- Job: the centre of a hand-posed display snake, joining its two halves.
- Datum: pin A at x = 0. Pin B is parallel to it at x = 61 mm.
- At each pin it takes a coupler's tongue of rift-sawn maple, 13.02 mm thick, with a round end of 14 mm radius about the pin.
- The coupler has a round seat of 16.5 mm radius about the pin. Its stop flats meet this part's flanks at ±60°, 16 mm from the pin axis.
- Pin hardware: 4 mm sleeve; two heads 8 mm across and 1.2 mm thick, both flush with the skin. Under one head sit springs 2.75 mm high and a 0.5 mm shim, both 8 mm across.
- The springs squeeze the joint with 199 N. Friction on the tongue holds the pose.
- Each half loads its joint with 1.24 N m. Hands add up to 3 N m.
- Indoors, dry winters to damp summers.
- 20 a year.

The stop flats set the width at 32 mm, and the round seats call for noses of 16 mm radius. I mill the link from rift-sawn maple with the grain along it, because the tongues are rift-sawn maple too and swell alike. Maple moves about 0.35% along the growth rings and 0.17% across them for each 1% of moisture; with the rings lying differently in slot and tongue, a change of 4% would shift the fit by 13 × 0.0018 × 4 = 0.09 mm.

Each slot is 13 mm wide, so the tongue goes in 0.02 mm tight between cheeks of 9.5 mm. The slot runs 16 mm behind the pin, which clears the tongue's end by 2 mm and leaves 29 mm of solid wood between the slots. Ramps of 0.8 mm inside the noses lead the tight tongue in.

The pin holes are 4.2 mm. One counterbore is 1.2 mm deep for a bare head; the other is 4.45 mm deep for the shim, springs and head. The shim presses on about 32 mm² of wood: 199 / 32 = 6.2 MPa, under the 10 MPa at which maple dents across the grain. The outer edges are rounded to 5 mm for the hand.

The model, in FreeCAD:

```python
"""Middle link."""

import FreeCAD as App
import Part
from FreeCAD import Vector

# A sleeve nut and its screw (a Chicago screw), whose flat heads are alike.
sleeve = 4  # the plain outside, on which the tongue turns
head = 8
head_t = 1.2

# DIN 2093 disc springs
free = 0.6  # height, unloaded
discs = 6  # in series, bought as a stack with an outer edge at each end: its travel follows the wood through the seasons
squeeze = 0.85  # of the whole stack, set by the screw

width = 32  # square, and twice the radius of the noses
span = 61  # pin to pin
slot = 13  # the tongue is sanded to a push fit in its own fork
root = 16  # how far the slot runs on behind the pin
edge = 5  # radius of the outer edges

PIN_PLAY = 0.2  # pin holes over the sleeve
HEAD_PLAY = 0.3  # counterbores over the heads
CHAMFER = 0.3  # lead-in of the cheek's hole, the sleeve and the screw
FORK_LEAD = 0.8  # ramp inside each nose, which leads the snug tongue in
FORK_LEAD_SHIFT = 1.5  # the ramp's centre lies this far behind the pin, so that it runs out toward the flanks
SHIM_T = 0.5

pin_hole = sleeve + PIN_PLAY
counterbore = head + HEAD_PLAY
stack_height = discs * free - squeeze  # Of the disc springs, as set.
spring_well = SHIM_T + stack_height + head_t  # Depth of the counterbore that takes the shim, the springs and the sleeve nut's head.

radius, cheek_face = width / 2, slot / 2
up = Vector(0, 0, 1)

# bar with round noses
outline = Part.Wire([
    Part.LineSegment(Vector(0, -radius, -radius), Vector(span, -radius, -radius)).toShape(),
    Part.Arc(Vector(span, -radius, -radius), Vector(span + radius, 0, -radius), Vector(span, radius, -radius)).toShape(),
    Part.LineSegment(Vector(span, radius, -radius), Vector(0, radius, -radius)).toShape(),
    Part.Arc(Vector(0, radius, -radius), Vector(-radius, 0, -radius), Vector(0, -radius, -radius)).toShape(),
])
part = Part.Face(outline).extrude(up * width)
outer_edges = [e for e in part.Edges if abs(abs(e.CenterOfMass.z) - radius) < 1e-4]
part = part.makeFillet(edge, outer_edges)

for pin_x, nose in ((0, -1), (span, 1)):  # nose: the way it points along x
    # slot, open past the nose
    slot_x = pin_x - root if nose > 0 else pin_x - 2 * radius
    part = part.cut(Part.makeBox(root + 2 * radius, 2 * width, slot, Vector(slot_x, -width, -cheek_face)))

    # lead-in ramps, both in one profile that runs out into the air
    ramp = radius + FORK_LEAD_SHIFT
    behind_pin = Vector(pin_x - nose * FORK_LEAD_SHIFT, 0, 0)
    r_in, z_in = ramp - 2 * FORK_LEAD, cheek_face - FORK_LEAD
    r_out, z_out = ramp + FORK_LEAD, cheek_face + 2 * FORK_LEAD
    profile = Part.makePolygon([
        behind_pin + Vector(0, r, z)
        for r, z in ((r_in, -z_in), (r_out, -z_out), (r_out, z_out), (r_in, z_in), (r_in, -z_in))
    ])
    part = part.cut(Part.Face(profile).revolve(behind_pin, Vector(0, 0, -nose), 180))

    # pin hole, with room for a flush head
    bore = pin_hole / 2
    part = part.cut(Part.makeCylinder(bore, width, Vector(pin_x, 0, -radius)))
    part = part.cut(Part.makeCylinder(counterbore / 2, head_t, Vector(pin_x, 0, radius - head_t)))
    part = part.cut(Part.makeCylinder(counterbore / 2, spring_well, Vector(pin_x, 0, -radius)))

    # lead-in for the sleeve
    sink = bore + CHAMFER
    part = part.cut(Part.makeCone(sink, 0, sink, Vector(pin_x, 0, spring_well - radius)))

result = part
Part.show(result)
```
